- Keeps three upright busbars at their spacing when a short circuit tries to throw them apart.
- Datum: the middle bar's centre.
- The bars are bare tinned aluminium, 40 mm wide and 8 mm thick, side by side at 84 mm centres, flat to the front. The brace is threaded on from the end.
- There is no wall to fix it to. Two 4 mm pins, pressed in afterwards, cross the middle bar with 28.3 mm between them, and stand 4 mm out of its front and back.
- Free room: 25 mm behind the bars, but only 13 mm at both ends of the brace and between the middle and right bars, where supports of the cross bus stand; 21 mm in front, but only 15 mm in front at the brace's left end, where the tips of screws stand.
- Load: 18.5 kN sideways from one bar, for a few cycles.
- It must insulate at service voltage, in warm enclosed air.
- 8,000 a year.

With nothing behind it to push against, the brace has to carry the force within itself. So it is a closed tie: one block with a window round each bar, in which the push of one bar is met by the pull of another.

SMC, a glass polyester, insulates, stands the heat and is strong enough. It is compression moulded, parted at mid-height, and the cores of the windows meet there. Draft of 0.5° runs both ways.

The block is 232.6 x 30.6 mm and 28 mm high, so it sits between the pins with 0.3 mm of play. The windows are 8.6 x 40.6 mm at the middle, 0.3 mm clear all round.

Walls of 11 mm in front of and behind each bar make 2 x 11 x 28 = 616 mm². At 18.5 kN that is 30 MPa. The end walls are 12 mm. Between the bars, cores of 8 x 22 mm take out thick lumps of moulding without making the section weaker than it is at the bars.

The model, in build123d:

```python
"""Riser brace. X points to the front and the bars run along Z; the datum, the middle bar's centre, lies at X = 86."""

import math
from build123d import *

SUPPORT_W = 28
BAR_PLAY = 0.3
TIE_WALL = 11
TIE_END = 12
BLOCK_PITCH = 84
RISER_W = 40
RISER_T = 8
RISER_D = 82
RISER_COMB = dict(count=3, pitch=BLOCK_PITCH, bar=(RISER_T, RISER_W), depth=RISER_D)
DRAFT = 1
CUT = Mode.SUBTRACT


def lean(height):
    """What the draft takes off a moulded wall of that height."""
    return height * math.tan(math.radians(DRAFT))


def standing(plane, places, z0, z1):
    return [plane.location * Pos(x, y, z0) * Rot(0 if z1 > z0 else 180, 0, 0) for x, y in places]


def pad(size, z0, z1, places=((0, 0),), r=2, draft=0, mode=Mode.ADD, plane=Plane.XY):
    """Rounded rectangles, full size at z0 and narrowing toward z1 by the draft."""
    with BuildPart() as one:
        with BuildSketch():
            RectangleRounded(*size, r)
        extrude(amount=abs(z1 - z0), taper=draft)
    with Locations(*standing(plane, places, z0, z1)):
        add(one.part, mode=mode)


def windows(size, z0, z1, places=((0, 0),), r=2, draft=0, plane=Plane.XY):
    pad(size, z0, z1, places, r, draft, CUT, plane)


def tie_block(depths, length, ys=(0,), width=SUPPORT_W, r=1):
    for way in (-1, 1):
        pad((depths[1] - depths[0], length), 0, way * width / 2, [(sum(depths) / 2, y) for y in ys], r, DRAFT / 2)


def tie_windows(size, places):
    for way in (-1, 1):
        windows([side + lean(SUPPORT_W / 2) for side in size], way * SUPPORT_W / 2, 0, places, r=0.9, draft=DRAFT / 2)


def row(count, pitch):
    return [(k - (count - 1) / 2) * pitch for k in range(count)]


def tie_half(count, pitch, bar, depth):
    return row(count, pitch)[-1] + bar[1] / 2 + BAR_PLAY + TIE_END


def tie(count, pitch, bar, depth, relief=0):
    """Closed round each bar; the relief is the room that something on the bars' backs needs."""
    wall = BAR_PLAY + TIE_WALL
    tie_block((depth - relief - wall, depth + bar[0] + wall), 2 * tie_half(count, pitch, bar, depth), r=3)
    tie_windows([side + 2 * BAR_PLAY for side in bar], [(depth + bar[0] / 2, y) for y in row(count, pitch)])


def riser_tie_cores():
    tie_windows((RISER_T, BLOCK_PITCH - RISER_W - 2 * TIE_WALL), [(RISER_D + RISER_T / 2, y) for y in row(2, BLOCK_PITCH)])


with BuildPart() as brace:
    tie(**RISER_COMB)
    riser_tie_cores()

result = brace.part
```
